Something has to keep a pool robot's front wheel from sliding off its stub axle. The axle is a fixed 16 mm stainless bar with an M5 hole, 12 mm deep, in its flat end. The wheel turns on it at up to 33 rpm, on an acetal bush whose flange is 25 mm across and ends 0.5 mm short of the axle's end.

Your part sits on the axle's end and stands still while the flange rubs on it. There is room for 36 mm in diameter and 6 mm in thickness, apart from the screw's head, which is 9.5 mm across. Dragging the robot sideways over a pool's edge can push the wheel outward with about 50 N. It runs in chlorinated water without grease. 60,000 a year, two per robot.

A plain disc is enough. It clamps against the axle's end, so the flange keeps its 0.5 mm gap however hard the screw is tightened.

The disc is 26 mm across and covers the whole 25 mm flange, which spreads the rubbing. It is 3 mm thick. The 50 N bends it over the edge of the 9.5 mm screw head, with a lever of about 6 mm: 50 x 6 / (π x 9.5 x 3² / 6) = 7 MPa, which acetal bears easily. An M5 x 12 screw through the 5.4 mm hole still has 9 mm in the thread.

Acetal hardly takes up water and has low friction on steel, but here it would rub on the bush's acetal flange, and without grease acetal wears fast and squeaks on itself. Before the cap is made, its material must change to unfilled PBT, which runs well on acetal, takes up as little water and bears the 7 MPa as easily. The shape can stay. The part is injection moulded and parted at its running face. The outer edge tapers by 1 mm over the last millimetre of thickness.

The model, in build123d:

```python
"""Wheel cap. Keeps the front wheel on its axle"""

import math
from build123d import *

WALL = 3


def grown(corners, by):
    """The corners (x, y, radius) of an outline whose sides move outward."""
    spots = [Vector(c[0], c[1]) for c in corners]
    hand = math.copysign(1, sum(a.cross(b).Z for a, b in zip(spots, spots[1:] + spots[:1])))
    out = []
    for k, corner in enumerate(corners):
        a, b = (spots[k] - spots[k - 1]).normalized(), (spots[(k + 1) % len(spots)] - spots[k]).normalized()
        spot = spots[k] + Vector(a.Y + b.Y, -a.X - b.X) * (hand * by / (1 + a.dot(b)))
        radius = corner[2] if len(corner) > 2 else 0
        out.append((spot.X, spot.Y, radius and max(radius + by * math.copysign(1, a.cross(b).Z * hand), 0.3)))
    return out


def contour(corners, z=0, grow=0):
    """A closed wire of lines and corner arcs."""
    corners = grown(corners, grow)
    spots, bends = [Vector(x, y, z) for x, y, _ in corners], []
    for k, (spot, (_, _, r)) in enumerate(zip(spots, corners)):
        a, b = (spots[k - 1] - spot).normalized(), (spots[(k + 1) % len(spots)] - spot).normalized()
        half = math.radians(a.get_angle(b)) / 2
        reach = r / math.tan(half)
        bends.append((spot + a * reach, spot + (a + b).normalized() * (r / math.sin(half) - r), spot + b * reach) if r else (spot,))
    edges = []
    for bend, after in zip(bends, bends[1:] + bends[:1]):
        edges += [Edge.make_three_point_arc(*bend)] if len(bend) > 1 else []
        edges.append(Edge.make_line(bend[-1], after[0]))
    return Wire(edges)


def turned(profile, at=(0, 0)):
    """A profile of (r, z) or (r, z, corner radius), revolved about z."""
    return Pos(*at) * Solid.revolve(Plane.XZ * Face(contour(profile)), 360, Axis.Z)


with BuildPart() as cap:
    add(turned([(2.7, 0), (13, 0), (13, 2), (12, WALL), (2.7, WALL)]))

result = cap.part
```
